Each of the drone's four folding legs pivots between two identical side pieces, 20 mm apart, fixed to the two faces of a drive housing. That makes 400 a year.

Datum: the leg's pivot, measured inboard and up.
- **Pivot pin:** 4.98 mm, must not turn in this part.
- **Housing:** 4 mm dowels at (0, 19) and (7.5, 25.5); M3 threads at (21, 23) and (6.5, 17).
- **Drive nut:** a 3 mm tip runs 15 mm inboard, from pivot height to 21.4 mm below. This part keeps the nut from turning.
- **Leg:** its socket is as wide as the gap. It begins 17 mm from the pivot and sweeps from 32° to 87° off plumb, outboard. Stay out of its way.

An M3 spacer may tie the lower ends together. A straight 3 g landing lifts the pin with 3.3 kN, shared by the pair. If the drone also drifts, so that the ground pushes the foot outboard with half the upward force, this rises to 5.8 kN.

Half of 3.3 kN is 1.65 kN on each piece. In 2.5 mm sheet the pin then bears with 1,650 / (4.95 × 2.5) = 133 MPa. A drifting landing puts 2.9 kN on each piece: 2,900 / (4.95 × 2.5) = 234 MPa at the pin and 2,900 / (4 × 2.5) = 290 MPa at the dowel above it. That still suits 7075-T6, which yields at about 500 MPa.

The profile is laser-cut. The pivot and dowel holes are cut under size and reamed in one jig, because their spacing carries the load. The pivot hole is 4.95 mm, a press fit on the pin. The dowel straight above it takes the landing; the M3 holes are 3.4 mm and only clamp.

A 3.4 mm slot guides the nut's tip and runs past both ends of its travel. The lower outboard edge slants back, so along the lowered leg the plate ends about 11 mm from the pivot, clear of the socket. The spacer's hole is in the tail, 19 mm inboard and 32 mm down, beyond the slot.

The model, in CadQuery:

```python
"""Cheek."""

from math import radians, tan
import cadquery as cq

CLEAR = {2: 2.4, 2.5: 2.9, 3: 3.4, 4: 4.5, 5: 5.5}  # ISO 273 medium
LEG_LIFT = 55
PIVOT_SEAT = 4.95
CRANK = 15  # from the pivot to the lead screw
NUT_TRAVEL = CRANK * tan(radians(LEG_LIFT))
CHEEK_TOP = 31
CHEEK_T, CHEEK_SCREWS, CHEEK_POST, CHEEK_SLOT = 2.5, [(-21, 23), (-6.5, 17)], (-19, -32), (-NUT_TRAVEL - 1, 4)
CHEEK_DOWELS, CHEEK_DOWEL_D = [(0, 19), (-7.5, 25.5)], 4  # the first stands over the pivot and takes the landing
NUT_PIN_D = 3


def plate(corners, thickness):
    """A plate through corners (x, y, radius), counterclockwise."""
    body = cq.Workplane("XY").polyline([c[:2] for c in corners]).close().extrude(thickness)
    for x, y, radius in corners:
        body = body.edges(cq.selectors.NearestToPointSelector((x, y, thickness / 2))).fillet(radius)
    return body


# x outward, y up
cheek = plate([(-25, -37, 3), (-12, -37, 4), (13, 2, 14), (1, CHEEK_TOP, 3), (-25, CHEEK_TOP, 2)], CHEEK_T)

holes = (
    cq.Workplane("XY")
    .circle(PIVOT_SEAT / 2)
    .pushPoints([*CHEEK_SCREWS, CHEEK_POST])
    .circle(CLEAR[3] / 2)
    .pushPoints(CHEEK_DOWELS)
    .circle(CHEEK_DOWEL_D / 2)
    .pushPoints([(-CRANK, sum(CHEEK_SLOT) / 2)])
    .slot2D(CHEEK_SLOT[1] - CHEEK_SLOT[0] + NUT_PIN_D + 0.4, NUT_PIN_D + 0.4, 90)
    .extrude(CHEEK_T)
)

result = cheek.cut(holes)
```
